This cover closes the barrel of an electric cylinder and holds the drive screw's thrust bearings inside it. Datum is the barrel's rear face; distances run forward.
- Barrel: 80 square, bore 63, seat 70 x 27 deep, four M8 threads on a 62 square. Seal the joint.
- Bearings: a pair, 52 outside, from 70 to 40. An M56 x 1.5 ring, 18.5 long, clamps them from behind.
- Collar on the screw: 28 across, from 78 to 70.
- Buffer ring: 39 x 30 x 9, front face at 83, to be held here.
- Coupling: 44 across, from 18 rearward. Its M5 clamp screw, at 11 and 15.5 off the axis, is tightened from below before the barrel goes on.
- Coupling housing: seats 18 behind the datum, with a 56.96 pilot, four M6 screws on 66 x 34 and a 4 mm dowel 34.5 above the axis.

Thrust is 8 kN both ways. 450 a year.

I turn this from 6061 bar, then square and drill it on the mill and anodise it. An 80 square plate, 18 thick, carries a nose that reaches 76 into the barrel. A 69.94 spigot centres it in the seat. Ahead of that the nose is 62.4 and stays clear of the bore.

The bearings sit in a 52 seat against a step of 44. Behind them a relief and the M56 x 1.5 thread take the clamping ring. The wall is thinnest at that relief, 3.0 mm, where an 8 kN pull gives 8,000 / 560 mm² = 14 MPa.

The buffer sits 2 deep in the front face, behind a lip of 37.8 that bites into it. The rear opens to 57 for the coupling and the housing's pilot.

A 10 mm hole from below reaches the clamp screw. It would leak if it lay inside the sealed space, so the O-ring groove goes ahead of it, at 22.

The part in FreeCAD (millimetres):

```python
"""Rear cover. z = 0 is the front face of its nose, 76 ahead of the barrel's rear face; z runs rearward and y is up.

A name that ends in _AT is a station counted rearward from the barrel's front face, with the rod at home.
"""

import math
import FreeCAD as App
import Part
from FreeCAD import Vector

LEAD_IN = 0.5  # chamfer on bores, spigots and shaft ends
EDGE_BREAK = 0.3
WIDE_SLIP = 0.06  # play of turned pilots over 60 across
CLEARANCE = {3: 3.4, 5: 5.5, 6: 6.6, 8: 9}  # ISO 273 medium
COUNTERBORE = {3: 6, 5: 9.5, 6: 11, 8: 14}
DOWEL_D = 4
DOWEL_DEPTH = 5
SPARE = 5
TIE_SQUARE = 62
TIE_SINK = 9
BARREL_W, BARREL_LENGTH, BARREL_CORNER = 80, 268, 5
SEAT_D = 70
REAR_SEAT = 27
SPIGOT_GAP, SLEEVE_D = 1, 62.4
O_RING_D = 67
O_GROOVE_W = 2.8
REAR_O_RING_AT = 246
RELIEF_W = 4
PISTON_AT = 124
PISTON_LENGTH = 46
REAR_BUFFER_D = 39
REAR_BUFFER_T = 9
BUFFER_SINK = 2
BUFFER_BARB_D, BUFFER_BARB = 37.8, 0.8  # a lip of the rear cover bites into the rear buffer
TRACK_AT = 10
TRACK_LENGTH = 180
NUT_FLANGE_T = 10
NUT_BACK_AT = PISTON_AT + PISTON_LENGTH + NUT_FLANGE_T
THRUST_COLLAR_T = 8
THRUST_BEARING = (20, 52, 15, 33)  # 7304 BEGAP
THRUST_AT = TRACK_AT + TRACK_LENGTH + THRUST_COLLAR_T
LOCKNUT_AT = THRUST_AT + 2 * THRUST_BEARING[2]
REAR_PLATE_T = 18
REAR_COVER_AT = NUT_BACK_AT + SPARE + REAR_BUFFER_T - BUFFER_SINK
REAR_NOSE = BARREL_LENGTH - REAR_COVER_AT
REAR_COVER_LENGTH = REAR_NOSE + REAR_PLATE_T
SCREW_PASSAGE, THRUST_SHOULDER_D, COUPLING_ROOM_D, NOSE_ACCESS_D = 31, 44, 57, 10
RETAINER_D = 56
RETAINER_LENGTH = 18.5
SPACER_AT, SCREW_SPACER_T = 241, 9
COUPLING_AT = SPACER_AT + SCREW_SPACER_T
HUB_SCREW_X = -15.5
HUB_SCREW_Z = 7
HOUSING_SCREWS = (66, 34)
HOUSING_THREAD_DEPTH = 12
HOUSING_DOWEL = (0, 34.5)


def grid(across, high):
    return [(i * across / 2, j * high / 2) for i, j in ((1, 1), (-1, 1), (-1, -1), (1, -1))]


def stepped(lands, start, chamfer, side):
    """The (diameter, z) corners of a row of lands (diameter, where it ends[, its own chamfer]), with each proud edge chamfered."""
    corners = []
    for k, (d, end, *own) in enumerate(lands):
        size = own[0] if own else chamfer
        rises = [side * (d - lands[n][0]) / 2 if 0 <= n < len(lands) else size for n in (k - 1, k + 1)]
        first, last = (min(max(rise, 0), size) for rise in rises)
        for corner in ((d - 2 * side * first, start), (d, start + first), (d, end - last), (d - 2 * side * last, end)):
            if not corners or math.dist(corner, corners[-1]) > 1e-6:
                corners.append(corner)
        start = end
    return corners


def shaft(*lands, start=0, chamfer=LEAD_IN):
    return stepped(lands, start, chamfer, 1)


def bore(*lands, start=0, chamfer=LEAD_IN):
    return stepped(lands, start, chamfer, -1)


TIE_HOLES = grid(TIE_SQUARE, TIE_SQUARE)
HOUSING_HOLES = grid(*HOUSING_SCREWS)
THRUST_Z, RETAINER_Z = THRUST_AT - REAR_COVER_AT, LOCKNUT_AT - REAR_COVER_AT
RETAINER_RELIEF = (RETAINER_D + 0.4, RETAINER_Z - 1, RELIEF_W)
REAR_COVER_OUTSIDE = shaft((SLEEVE_D, REAR_NOSE - REAR_SEAT + SPIGOT_GAP), (SEAT_D - WIDE_SLIP, REAR_NOSE), (BARREL_W - 2, REAR_NOSE + 1, 0))
REAR_COVER_INSIDE = bore((BUFFER_BARB_D, BUFFER_SINK, EDGE_BREAK), (SCREW_PASSAGE, THRUST_Z - 1), (THRUST_SHOULDER_D, THRUST_Z, 0), (THRUST_BEARING[1], RETAINER_RELIEF[1]),
                         (RETAINER_D, RETAINER_Z + RETAINER_LENGTH), (COUPLING_ROOM_D, REAR_COVER_LENGTH))
REAR_O_GROOVE = (O_RING_D, REAR_O_RING_AT - REAR_COVER_AT - O_GROOVE_W / 2, O_GROOVE_W)
BUFFER_GROOVE = (REAR_BUFFER_D, BUFFER_BARB, BUFFER_SINK - BUFFER_BARB)
NOSE_ACCESS_Z = COUPLING_AT + HUB_SCREW_Z - REAR_COVER_AT  # this hole is open once the barrel is drawn 20 forward


def half_section(outside, inside=None):
    """What lies between two turned contours, ready to revolve about z."""
    inside = inside or [(0, outside[0][1]), (0, outside[-1][1])]
    points = [Vector(d / 2, 0, z) for d, z in outside + inside[::-1]]
    return Part.Face(Part.makePolygon(points + points[:1]))


def ring_section(d1, d2, z, width):
    """A plain ring or groove between two diameters, ready to revolve about z."""
    small, large = sorted((d1, d2))
    return half_section([(large, z), (large, z + width)], [(small, z), (small, z + width)])


def turned(section):
    return section.revolve(Vector(0, 0, 0), Vector(0, 0, 1), 360)


def drilled(places, diameter, depth):
    """Holes of one size, sunk from the back face."""
    return [Part.makeCylinder(diameter / 2, depth, Vector(x, y, REAR_COVER_LENGTH - depth)) for x, y in places]


plate = Part.makeBox(BARREL_W, BARREL_W, REAR_PLATE_T, Vector(-BARREL_W / 2, -BARREL_W / 2, REAR_NOSE))
plate = plate.makeFillet(BARREL_CORNER, [e for e in plate.Edges if e.BoundBox.ZLength > REAR_PLATE_T / 2])
plate = plate.makeChamfer(LEAD_IN, [e for e in plate.Edges if abs(e.CenterOfMass.z - REAR_COVER_LENGTH) < 1e-4])

cover = plate.fuse(turned(half_section(REAR_COVER_OUTSIDE))).removeSplitter()
cover = cover.cut(turned(half_section(REAR_COVER_INSIDE)))
cover = cover.cut(turned(ring_section(SEAT_D, *REAR_O_GROOVE)))
for groove in (BUFFER_GROOVE, RETAINER_RELIEF):
    cover = cover.cut(turned(ring_section(SCREW_PASSAGE, *groove)))

holes = drilled(TIE_HOLES, CLEARANCE[8], REAR_PLATE_T)
holes += drilled(TIE_HOLES, COUNTERBORE[8], TIE_SINK)
holes += drilled(HOUSING_HOLES, 6, HOUSING_THREAD_DEPTH)
holes += drilled([HOUSING_DOWEL], DOWEL_D, DOWEL_DEPTH)
holes.append(Part.makeCylinder(NOSE_ACCESS_D / 2, BARREL_W, Vector(-HUB_SCREW_X, 0, NOSE_ACCESS_Z), Vector(0, -1, 0)))
for hole in holes:
    cover = cover.cut(hole)

result = cover.removeSplitter()
Part.show(result)
```
